Three power transistors are screwed side by side on to a milled seat of a heat sink. We need the layer between them that fills the roughness and carries the heat across.

From the seat's centre: the seat's top is 16.6 mm in x and 43.6 mm in y. The M3 screws stand at x = 4.5 mm, y = −15.5, 0 and 15.5 mm. Each transistor is 10.2 mm wide in y and lies from x = −8.3 to 7.6. Its case is plastic and insulates by itself.

Each transistor gives off about 5 W, and no more than 10 K may be lost in the layer. The layer is put on by hand before the transistors come down. There are two such seats in a motor: 6,000 seats a year.

Paste would do thermally, but it is messy by hand over three screw holes. I use filled silicone sheet, cut on a steel-rule die.

The transistors' own cases insulate, so the pad can be thin: 0.3 mm. At 2 W/m K, 5 W through a footprint of 10.2 × 15.9 mm, less the screw's slot, lose about 5 K, half of what is allowed. A 1 mm sheet of the same stuff would lose 17 K.

One pad serves all three transistors, so there is one piece to place and not three. It is 17 × 44 mm with 1.5 mm corners, the seat's outline with 0.2 mm over on each side. The screws pass through 3.4 mm slots that are open toward the near edge. Closed holes would leave strips only 2.3 mm wide outside the screws, in a very soft sheet.

The part in build123d (millimetres):

```python
"""Thermal pad."""

from build123d import *

CLEAR = {2: 2.4, 2.5: 2.9, 3: 3.4, 4: 4.5}
SEAT_X = 30
SEAT_SIZE = (17, 44)
PAD_T = 0.3
IGBT_X = 34.5
IGBT_ROWS = (15.5, 0, -15.5)


def thermal_pad_outline():
    with BuildSketch() as pad:
        RectangleRounded(*SEAT_SIZE, 1.5)
        with Locations(*[(IGBT_X - SEAT_X, y) for y in IGBT_ROWS]):  # open toward the edge
            SlotCenterPoint((3, 0), (0, 0), CLEAR[3], mode=Mode.SUBTRACT)
    return pad.sketch


outline = thermal_pad_outline()
thickness = PAD_T

with BuildPart() as piece:
    extrude(outline, amount=thickness, dir=(0, 0, 1))

result = piece.part
```
